This tub keeps a flooded pool robot's battery and drives dry at 0.34 bar outside; its lid's valve opens at 0.15 bar inside. In mm from the middle plane (x), a line 165 ahead of the rear axle (y) and the floor (z), the flat lid sits at z 104 on a 2.5 cord with M3 screws in inserts. The battery, 229 × 73 × 48, has its underside at z 53 and its cells from y 177 to 247. Two 38 square gearboxes lie at x ±64 to ±94 on the shaft line y 139, z 63, under clamps screwed at x ±77, z 50, 26.5 either side. Each shaft needs bearings 16 × 5 at x 119.5 and 19 × 6 at x 138, then two 20 × 5 seals from x 145. Saddles 26 wide in the chassis walls, x ±141 to ±144, locate the tub by its shaft bosses. Chassis screws enter at (±42, 112) and (±85, 195), z 21; axle gussets lean on it at x ±124, y 154 and 176. Behind, it stays above a 37° slope, 78 from the rear axle (z 82). Yearly: 10,000.

Water pressure, one long seal and two shaft lines govern this piece. PBT-GF30 is stiff and takes up little water, so the seats keep their size.

Walls and floor are 3.8 mm. The flat floor spans about 110 mm; taken as a clamped plate without its ribs, it sees 0.5 × 0.034 × 110²/3.8² = 14 MPa.

A 13 mm flange carries a groove 3.1 × 2 mm, which squeezes the cord by 20%. Sixteen insert holes lie outside the groove, so no screw can leak inward. At 0.15 bar inside, each holds only about 36 N.

Each shaft boss is bored 16, 18.96 and 20 mm, wider toward the outside, so a slide can form it and the bearing seats can be reamed from one side in line.

Inside, ribs cradle the gearboxes and carry and stop the battery. The rear of the floor rises at 37° to stay clear of the slope.

CAD program (build123d, mm):

```python
"""Core tub."""

import math
from functools import cache
from build123d import *

DRAFT = 1.0
FINE = 0.6
CUT = Mode.SUBTRACT
SIDES = (-1, 1)  # right, left
LARGE = dict(d=3.5, length=13, pilot=2.8, clear=4.0, boss=6.8)
REAR_Y = 165
REAR_R = 82
RAMP = 37
GUSSET_X = 123.9
GUSSET_AT = 11
MODULE = 1.5
RING_TEETH = 60
PINION_TEETH = 17
PINION_AT = 216
INNER_BEARING = dict(d=16, width=5, x=119.5, seat=16, race=10.6)  # 688, free to slide in its reamed seat
INNER_FLOAT = 0.5
OUTER_BEARING = dict(d=19, width=6, x=138, seat=18.96, race=11.5)  # 698, pressed against its shoulder
SHAFT_SEAL, SHAFT_SEAL_X, SHAFT_BOSS_D, SHAFT_BOSS_X = (20, 5), (145, 151), 26, 156  # two 8 x 20 x 5 seals with grease between them
GEARBOX = 38
CLAMP_X = 77
CLAMP_SPAN = 26.5
CLAMP_Z = 50
CORE_W, CORE_Y, CORE_R, CORE_Z, CORE_T = 118, (103, 254), 14, (21, 104), 3.8
FLANGE_W = 13
FLANGE_T = 4
GROOVE_AT = 3.2
GROOVE_W = 3.1
GROOVE_H = 2
SCREWS_AT = 8.6
CORE_FEET, CORE_FOOT_H, CORE_RAMP_R = [(42, 112), (85, 195)], 9, 77.6
CELL_L = 70
CELL_PITCH = 22.7
CELL_COLUMNS = 10
CELL_Y = 177
CELL_Z = 77
CELL_SEAT = 21.6
HOLDER_H = 47.6
HOLDER_LIP = 1.2
PAD_X = 96


def tan(degrees):
    return math.tan(math.radians(degrees))


def polar(r, degrees, about=(0, 0)):
    return about[0] + r * math.cos(math.radians(degrees)), about[1] + r * math.sin(math.radians(degrees))


def both(*places):
    """Each place and its mirror image across the middle plane."""
    return [(s * p[0], *p[1:]) for p in places for s in SIDES]


def rect(x0, x1, y0, y1, r=0):
    return [(x0, y0, r), (x1, y0, r), (x1, y1, r), (x0, y1, r)]


def outline(corners, grow=0.0):
    """A closed wire through corners (x, y) or (x, y, radius), moved outward by grow."""
    points = [Vector(c[0], c[1]) for c in corners]
    way = math.copysign(1, sum(a.cross(b).Z for a, b in zip(points, points[1:] + points[:1])))
    spans = []
    for k, p in enumerate(points):
        a, b = (p - points[k - 1]).normalized(), (points[(k + 1) % len(points)] - p).normalized()
        p = p + Vector(a.Y + b.Y, -a.X - b.X) * (way * grow / (1 + a.dot(b)))
        r = corners[k][2] if len(corners[k]) > 2 else 0
        r = r and max(r + grow * way * math.copysign(1, a.cross(b).Z), 0.2)
        half = math.acos(max(-1, min(1, a.dot(b)))) / 2
        spans.append((p - a * r * math.tan(half), r and p + (b - a).normalized() * r * (1 / math.cos(half) - 1), p + b * r * math.tan(half)))
    edges = []
    for k, (start, middle, end) in enumerate(spans):
        if isinstance(middle, Vector):
            edges.append(Edge.make_three_point_arc(start, middle, end))
        edges.append(Edge.make_line(end, spans[(k + 1) % len(spans)][0]))
    return Wire(edges)


def prism(corners, z0, z1, draft=0.0, grow=0.0, on=Plane.XY):
    """The outline at z0, drawn to z1 and narrowing by draft on the way."""
    if not draft:
        return on * Solid.extrude(Pos(0, 0, z0) * Face(outline(corners, grow)), (0, 0, z1 - z0))
    return on * Solid.make_loft([Pos(0, 0, z0) * outline(corners, grow), Pos(0, 0, z1) * outline(corners, grow - abs(z1 - z0) * tan(draft))], ruled=True)


def slab(x0, x1, y0, y1, z0, z1, on=Plane.XY):
    return on * Solid.make_box(abs(x1 - x0), abs(y1 - y0), abs(z1 - z0), Plane((min(x0, x1), min(y0, y1), min(z0, z1))))


def turned(profile, at=(0, 0), on=Plane.XY):
    """A profile of (radius, z) or (radius, z, corner radius), revolved about the z axis through at."""
    return on * (Pos(*at) * Solid.revolve(Plane.XZ * Face(outline(profile)), 360, Axis.Z))


def peg(d, z0, z1, draft=0.0, at=(0, 0), on=Plane.XY):
    """A round of diameter d at z0 that narrows by draft toward z1."""
    return turned([(0, z0), (d / 2, z0), (d / 2 - abs(z1 - z0) * tan(draft), z1), (0, z1)], at, on)


def pilot(screw, z0, z1, at=(0, 0), on=Plane.XY):
    """A tapping screw's cored hole with its lead-in, from the mouth at z0."""
    r, way = screw["pilot"] / 2, math.copysign(1, z1 - z0)
    return turned([(0, z0 - way * 0.1), (r + 0.5, z0 - way * 0.1), (r + 0.05, z0 + way * 0.4), (r + 0.05 - abs(z1 - z0) * tan(FINE), z1), (0, z1)], at, on)


def facing(at, normal, x_dir=None):
    return Plane(at, x_dir=x_dir or ((0, 1, 0) if abs(Vector(normal).X) > 0.9 else (1, 0, 0)), z_dir=normal)


def under_ramp(r):
    """All that lies below the tail's ramp, r from the rear axle."""
    return slab(-250, 250, -200, 200, -200, -r, on=Plane((0, REAR_Y, REAR_R)).rotated((RAMP, 0, 0)))


REAR = (REAR_Y, REAR_R)
PINION = polar(MODULE * (RING_TEETH - PINION_TEETH) / 2, PINION_AT, REAR)


def rib(a, b, z0, z1, t=1.8):
    """A rib from a to b, t thick at its root z0."""
    side = Vector(b[1] - a[1], a[0] - b[0]).normalized() * t / 2
    return prism([(p[0] + s * side.X, p[1] + s * side.Y) for p, s in ((a, 1), (b, 1), (b, -1), (a, -1))], z0, z1, FINE)


def boss(screw, root, mouth, at=(0, 0), on=Plane.XY):
    """A screw boss that is widest at its root."""
    return peg(screw["boss"], mouth, root, -FINE, at, on)


def underside(tub):
    """The edges of a tub's floor and ramp."""
    return ShapeList({edge for face in tub.faces().filter_by(GeomType.PLANE) if face.normal_at().Z < -0.5 for edge in face.edges()})


def side_plane(s, at):
    """On the middle plane at (y, z), with its normal pointing out to side s."""
    return facing((0, *at), (s, 0, 0))


CORE = rect(-CORE_W, CORE_W, *CORE_Y, CORE_R)
CORE_FLOOR = CORE_Z[0] + CORE_T
CORE_RIM = CORE_Z[1]
CORE_SCREWS = both(*((x, y) for x in (28, 82) for y in (CORE_Y[0] - SCREWS_AT, CORE_Y[1] + SCREWS_AT)), *((CORE_W + SCREWS_AT, y) for y in (160, 205)),
                   polar(CORE_R + SCREWS_AT, -45, (CORE_W - CORE_R, CORE_Y[0] + CORE_R)), polar(CORE_R + SCREWS_AT, 45, (CORE_W - CORE_R, CORE_Y[1] - CORE_R)))
CLAMP_SCREWS = both(*((CLAMP_X, PINION[0] + s * CLAMP_SPAN) for s in SIDES))
PACK_BOTTOM = CELL_Z - HOLDER_H / 2
HOLDER_L = (CELL_COLUMNS - 1) * CELL_PITCH + CELL_SEAT + 2.6


def shaft_bore(s, stock=0.0):
    """Seats of two bearings and two seals, each wider than the one behind it; the bearings' seats end in the drills' cones."""
    inner, outer, seal = (INNER_BEARING["seat"] - stock) / 2, (OUTER_BEARING["seat"] - stock) / 2, SHAFT_SEAL[0] / 2
    floor, shoulder, end = INNER_BEARING["x"] - INNER_FLOAT, OUTER_BEARING["x"], SHAFT_BOSS_X
    return turned([(0, CORE_W - 2), (6.2, CORE_W - 2), (6.2, floor - (inner - 6.2) * tan(31)), (inner, floor), (inner, shoulder - (outer - inner) * tan(31)), (outer, shoulder),
                   (outer, SHAFT_SEAL_X[0]), (seal, SHAFT_SEAL_X[0]), (seal, end - 0.5), (seal + 0.4, end), (seal + 0.4, end + 1), (0, end + 1)], on=side_plane(s, PINION))


def core_body(inset, r):
    """The tub's outside; with inset, the room inside."""
    with BuildPart() as body:
        add(prism(CORE, CORE_RIM, CORE_Z[0] + inset, FINE, CORE_T - inset))
        add(under_ramp(CORE_RAMP_R - inset), mode=CUT)
        fillet(underside(body.part), r)
    return body.part


def core_wall_foot(x, y):
    """The nearest point on the tub's wall."""
    cx, cy = max(CORE_R - CORE_W, min(CORE_W - CORE_R, x)), max(CORE_Y[0] + CORE_R, min(CORE_Y[1] - CORE_R, y))
    return polar(CORE_R + 1.5, math.degrees(math.atan2(y - cy, x - cx)), (cx, cy))


@cache
def make_core_tub():
    y, z = PINION
    seat, pack = z - GEARBOX / 2, PACK_BOTTOM
    with BuildPart() as part:
        add(core_body(0, 4))
        add(prism(CORE, CORE_RIM, CORE_RIM - FLANGE_T, 2, FLANGE_W))
        add([peg(8.4, CORE_RIM - FLANGE_T, CORE_RIM - 10, DRAFT, at) for at in CORE_SCREWS] + [peg(SHAFT_BOSS_D, CORE_W + 1, SHAFT_BOSS_X, FINE, on=side_plane(s, PINION)) for s in SIDES])
        add([rib(at, core_wall_foot(*at), CORE_RIM - FLANGE_T, CORE_RIM - 9, 2) for at in CORE_SCREWS])
        # pads that the rear axles' gussets lean on
        add([rib((s * (CORE_W + 2), REAR_Y + dy), (s * (GUSSET_X + 0.6), REAR_Y + dy), CORE_RIM - FLANGE_T, REAR_R - 4, 2.6) for s in SIDES for dy in (-GUSSET_AT, GUSSET_AT)])
        add([core_body(CORE_T, 1), prism(CORE, CORE_RIM - GROOVE_H, CORE_RIM, grow=GROOVE_AT + GROOVE_W / 2) - prism(CORE, CORE_RIM - GROOVE_H, CORE_RIM, grow=GROOVE_AT - GROOVE_W / 2)], mode=CUT)
        # cradles for the gearboxes, and posts for their clamps
        cradle = [(y - CLAMP_SPAN, CORE_FLOOR), (y + CLAMP_SPAN, CORE_FLOOR), (y + CLAMP_SPAN - 0.4, CLAMP_Z), (y + GEARBOX / 2 + 0.3, CLAMP_Z), (y + GEARBOX / 2 + 0.1, seat),
                  (y - GEARBOX / 2 - 0.1, seat), (y - GEARBOX / 2 - 0.3, CLAMP_Z), (y - CLAMP_SPAN + 0.4, CLAMP_Z)]
        add([rib((s * x, y - 30), (s * x, y + 30), CORE_FLOOR, CLAMP_Z, 2.4) & prism(cradle, -200, 200, on=Plane.YZ) for x in (CLAMP_X - 9, CLAMP_X + 12) for s in SIDES])
        add([boss(LARGE, CORE_FLOOR, CLAMP_Z, at) for at in CLAMP_SCREWS] + [peg(7.6, CORE_FLOOR, CORE_FLOOR + CORE_FOOT_H, DRAFT, at) for at in both(*CORE_FEET)])
        # ribs under the battery, and stops before it and behind it
        ribs = [rib((x, CELL_Y - 3), (x, CORE_Y[1]), CORE_FLOOR, pack, 2.4) for x, in both((11,), (62,), (PAD_X,))]
        ribs += [rib((x - 7, CELL_Y - HOLDER_LIP - 1.2), (x + 7, CELL_Y - HOLDER_LIP - 1.2), CORE_FLOOR, pack + 5, 2.4) for x, in both((62,), (PAD_X,))]
        ribs += [rib((x, CELL_Y + CELL_L + HOLDER_LIP - 0.1), (x, CORE_Y[1] + 0.5), CORE_FLOOR, pack + 5, 2.4) for x, in both((62,))]
        ribs += [rib((s * (HOLDER_L / 2 - 0.2), v), (s * (CORE_W + 0.5), v), CORE_FLOOR, CELL_Z, 2.6) for s in SIDES for v in (CELL_Y + 4, CELL_Y + CELL_L - 6)]
        add([shape - under_ramp(CORE_RAMP_R - CORE_T / 2) for shape in ribs])
        add([shaft_bore(s) for s in SIDES] + [peg(4, CORE_RIM, CORE_RIM - 8, at=at) for at in CORE_SCREWS] + [pilot(LARGE, CLAMP_Z, CORE_FLOOR + 1, at) for at in CLAMP_SCREWS]
            + [pilot(LARGE, CORE_Z[0], CORE_FLOOR + CORE_FOOT_H - 1.8, at) for at in both(*CORE_FEET)], mode=CUT)
    return part.part


result = make_core_tub()
```
